Gas enters a glass test column through a removable cap, which is clamped on and taken off by hand for filling and washing.

Sizes are from the centre of the spherical joint, upward positive.

- Joint: the ball half of a 28/12 ground joint, 28.575 mm in diameter. The socket's ground face runs from a 12 mm bore at -13 mm up to -1.5 mm.
- Clamp: a fork with a soft pad presses down on a flat back at 2.5 mm. The fork's opening is 23 mm wide and its outside 38 mm.
- Hose: soft polyurethane, 8 mm outside and 5 mm bore, pushed on from above.
- Gas: 450 kPa at worst. If it creeps to 22 mm diameter in the joint, it lifts the cap with 0.45 × 380 mm² = 170 N.
- The cap may stay on while the column shakes by 0.3 mm.
- Fuel and alcohol vapour reach the inside.
- 400 a year.

The ball has to seal dry against a ground glass socket, so the cap is borosilicate 3.3 as well. It is formed on a glass lathe, annealed and then ground to 28.575 mm.

The ball is cut off at -12.4 mm. This is above the socket's 12 mm bore at -13 mm, so the cap seats on its ground face and cannot bottom. At 2.5 mm the ball ends in a flat back. The clamp pad bears on its rim, outside the fork's 23 mm opening, and takes the 170 N there.

A stem of 16 mm outside and 12 mm bore rises from the back. A sloped blend, 20 mm across at its foot, thickens the stem's root and still clears the fork.

From 28 to 46 mm the stem is drawn down to a hose olive. Its crest of 6.8 mm stretches the 5 mm hose. Its tip of 5.8 mm is also 0.8 mm wider than the hose's bore, so a cold hose does not start on it, and forcing it can snap the olive in the hand. The hose's end is softened in hot water first, then pushed on straight, with gloves on and the glass held close to the olive.

CAD program (OpenSCAD, mm):

```openscad
// Ball cap. Ball member of the 28/12 joint, drawn down to a hose olive.

$fn = 96;

BALL_R = 28.575 / 2;
CHARGER_R = 8;
CHARGER_BORE = 12;
BALL_BACK = 2.5;
CAP_H = 65;
CAP_BLEND = 2;
CAP_TAPER = [28, 46];
CAP_OLIVE = [[3, CAP_TAPER[1]], [3, 56], [3.4, 59], [2.9, CAP_H]];
CAP_MOUTH = -12.4;
CAP_BORE = 3.4;

eps = 0.01;

// Points of a sphere's half section from height z0 to z1.
function ball_arc(radius, z0, z1, steps = 32) =
    let (a0 = asin(z0 / radius), a1 = asin(z1 / radius))
    [for (i = [0 : steps])
        let (a = a0 + (a1 - a0) * i / steps)
        radius * [cos(a), sin(a)]];

module outside() {
    rotate_extrude()
        polygon(concat(
            [[0, CAP_MOUTH]],
            ball_arc(BALL_R, CAP_MOUTH, BALL_BACK),
            [[CHARGER_R + CAP_BLEND, BALL_BACK],
             [CHARGER_R, BALL_BACK + CAP_BLEND],
             [CHARGER_R, CAP_TAPER[0]]],
            CAP_OLIVE,
            [[0, CAP_H]]
        ));
}

module bore() {
    rotate_extrude()
        polygon([
            [0, CAP_MOUTH - eps],
            [CHARGER_BORE / 2, CAP_MOUTH - eps],
            [CHARGER_BORE / 2, CAP_TAPER[0]],
            [CAP_BORE / 2, CAP_TAPER[1]],
            [CAP_BORE / 2, CAP_H + eps],
            [0, CAP_H + eps]
        ]);
}

difference() {
    outside();
    bore();
}
```
